- Lets the user of a tape cassette see how much tape is on a reel.
- Datum: the reel's axis, with x toward the cassette's side.
- Sits in an opening of the polystyrene top: straight edge at x 2, upper and lower edges at y ±23.75, outer edge an arc of radius 44 about the axis. Corner radii are 2 at the straight edge and 4 at the arc.
- The opening is 1.2 mm deep to a ledge 1 mm wide, which carries a ridge 0.6 mm wide and 0.3 mm high. At the middle of the arc the ledge dips 0.7 mm over a 3 mm width.
- The tape is 0.019 mm thick, plays at 33.35 mm/s and winds from radius 13 to 40.9.
- Handled daily; must not stand above the top.
- 20 million a year, two per cassette.

The pane has to be clear and join a polystyrene ledge permanently, so it is clear polystyrene, welded ultrasonically. The ledge's ridge melts to make the joint.

It is moulded in a polished tool at one thickness, 1.2 mm, which brings it flush with the top. The outline is 0.1 mm inside the opening all round, and a 0.3 mm bevel breaks the upper edge. The pin gate goes on the underside at the middle of the arc, where the ledge's dip clears what it leaves standing.

Four ticks, 2.5 x 0.7 mm and 0.3 mm deep, lie at radii of 15.5, 26, 33.5 and 39 mm. Wound length is π(r² − 13²)/0.019, so a pack at those ticks holds about 6, 42, 79 and 112 minutes.

The part in CadQuery (millimetres):

```python
"""Window."""

import math

import cadquery as cq

FIT = 0.1
WINDOW_X, WINDOW_R, WINDOW_H, WINDOW_CORNERS, WINDOW_BEVEL = 47, 44, 47.5, (2, 4), 0.3
WINDOW_T = 1.2
TICKS, TICK_W, TICK_L = (15.5, 26, 33.5, 39), 0.7, 2.5  # the pack's radius is read against them
RELIEF, RELIEF_TAPER = 0.3, 40  # depth of the ticks, and the slope of their sides in degrees
REEL_X = 45


def window_blank(inset=0):
    """The pane without bevel and ticks, about its reel's axis; it serves either reel."""
    radius = WINDOW_R - inset
    left = WINDOW_X - REEL_X + inset
    top = WINDOW_H / 2 - inset
    right = math.sqrt(radius**2 - top**2)
    return (
        cq.Workplane("XY")
        .moveTo(left, -top)
        .lineTo(right, -top)
        .threePointArc((radius, 0), (right, top))
        .lineTo(left, top)
        .close()
        .extrude(WINDOW_T)
        .edges("|Z").edges("<X").fillet(WINDOW_CORNERS[0] - inset)
        .edges("|Z").edges(">X").fillet(WINDOW_CORNERS[1] - inset)
    )


window = window_blank(FIT).faces(">Z").edges().chamfer(WINDOW_BEVEL)

ticks = (
    cq.Workplane("XY", origin=(0, 0, WINDOW_T))
    .pushPoints([(r, 0) for r in TICKS])
    .slot2D(TICK_L, TICK_W, 90)
    .extrude(-RELIEF, taper=RELIEF_TAPER)
)

result = window.cut(ticks)
```
